On a swivel chair the whole weight of the seat comes down a 35 mm steel tube and must pass to the top of a cast hub. This piece is fixed round the tube and rests on the hub. Measured from the tube's axis, the hub's top is flat out to 34 mm in its narrowest directions, and has a threaded hole for an M4 screw, with a 7.6 mm head, at 26.5 mm. Two cored pockets, each 11 x 7 mm with round ends, also open in it under this piece, between 22 and 33 mm from the axis. The screw stops the tube from turning or lifting. The load is 1.8 kN downward, outdoors in the wet, and 20,000 pieces are wanted each year.

The piece has to join a steel tube for good, so I make it a stamped ring of mild steel, welded on and coated together with the tube.

The outside is 66 mm, which keeps the whole rim on the hub's flat top with 1 mm to spare. The bore of 35.3 mm slips over the tube with 0.15 mm a side, close enough for the weld.

Thickness is 4 mm. Pressure on the hub is low, 1,800 N over the some 2,300 mm² that the pockets and the screw hole leave, or 0.8 MPa. The 4.5 mm screw hole leaves 4.2 mm to the rim, more than the thickness, so it can be punched cleanly. Between the screw's head and the tube 5 mm remain for the weld.

The part in OpenSCAD (millimetres):

```openscad
// Flange.

$fn = 96;

m4_hole = 4.5;
tube_d = 35;
flange_d = 66;
flange_bore = tube_d + 0.3;
flange_t = 4;
flange_screw_r = 26.5;

linear_extrude(flange_t)
    difference() {
        circle(d = flange_d);
        circle(d = flange_bore);
        rotate(135)
            translate([flange_screw_r, 0])
                circle(d = m4_hole);
    }
```
